Guard for an 800 W braking resistor that gets too hot to touch. Air must pass freely, fingers must not.

Datum: centre of the shelf's top face, x lengthwise.

- Shelf: 200 mm wide, M4 threads at x = ±150, y = ±93 mm, reached from above.
- Its upright ends stand 440 mm apart over their outer faces. They are 157 mm wide near the foot, taper to 106 mm at the top, and rise 92.5 mm. The guard must close over them with gaps too small for a finger.
- Resistor: 350 x 60 x 60 mm, on the shelf's middle.
- Above, a moving cable harness comes down to about 130 mm.
- Removable for cleaning; dry laboratory; 60 a year.

The shelf already closes the ends, so this guard only needs a top and two sides. It is a single strip of 1.5 mm DC01, 440 mm long, with four folds. The sides lean about 16° to follow the shelf's tapered ends, with some 2 mm of clearance.

At 96 mm high it leaves 34 mm of air over the resistor and stays well below the harness.

Slots 376 mm long and 4 mm wide run lengthwise, five in the top and three in each side. Cool air enters at the sides and hot air rises out of the top, while 4 mm is too narrow for a finger. The laser cuts them in the flat blank.

The feet turn outward by 18 mm, so that four M4 screws can be reached from above. They pass through 4.5 mm holes.

The model, in build123d:

```python
"""Resistor cover."""

import math
from build123d import *

CLEAR = {3: 3.4, 4: 4.5, 5: 5.5, 6: 6.6, 8: 9}
THIN = 1.5
BEND_R = 2
COVER_L = 440
COVER_TOP = 110
COVER_FOOT = 164
COVER_H = 96
COVER_FLANGE = 18
COVER_SLOT, COVER_PITCH, COVER_SIDE_PITCH, COVER_SCREW_AT = (376, 4), 19, 26, 150
DOWN = (Align.CENTER, Align.CENTER, Align.MAX)


def corners_of(length, width=None):
    return [(x * length / 2, y * (width or length) / 2) for x, y in ((1, 1), (-1, 1), (-1, -1), (1, -1))]


def drilled(d, depth):
    Cylinder(d / 2, depth, align=DOWN, mode=Mode.SUBTRACT)


def bent_strip(plane, points, thickness, radius):
    """The section of a strip that is bent along the given middle line."""
    with BuildSketch(plane) as sketch:
        with BuildLine():
            middle = FilletPolyline(*points, radius=radius + thickness / 2)
        trace(middle, line_width=thickness)
    return sketch.sketch


COVER_W = COVER_FOOT + 2 * COVER_FLANGE
COVER_HOLES = corners_of(2 * COVER_SCREW_AT, COVER_W - 14)

right = [(COVER_TOP / 2, COVER_H - THIN / 2), (COVER_FOOT / 2, THIN / 2), (COVER_W / 2, THIN / 2)]
lean = math.degrees(math.atan2(right[1][0] - right[0][0], right[0][1] - right[1][1]))
with BuildPart() as part:
    extrude(bent_strip(Plane.YZ, [(-y, z) for y, z in right[::-1]] + right, THIN, BEND_R), COVER_L / 2, both=True)
    with BuildSketch(Plane.XY.offset(right[0][1])), GridLocations(0, COVER_PITCH, 1, 5):
        SlotOverall(*COVER_SLOT)
    extrude(amount=THIN, both=True, mode=Mode.SUBTRACT)
    sides = [Rot(0, 0, turn) * Pos(0, *right[0]) * Rot(lean - 90, 0, 0) for turn in (0, 180)]
    with BuildSketch(*sides), Locations(*[(0, COVER_PITCH + k * COVER_SIDE_PITCH) for k in range(3)]):
        SlotOverall(*COVER_SLOT)
    extrude(amount=THIN, both=True, mode=Mode.SUBTRACT)
    with Locations(Pos(0, 0, THIN)), Locations(*COVER_HOLES):
        drilled(CLEAR[4], THIN)

result = part.part
```
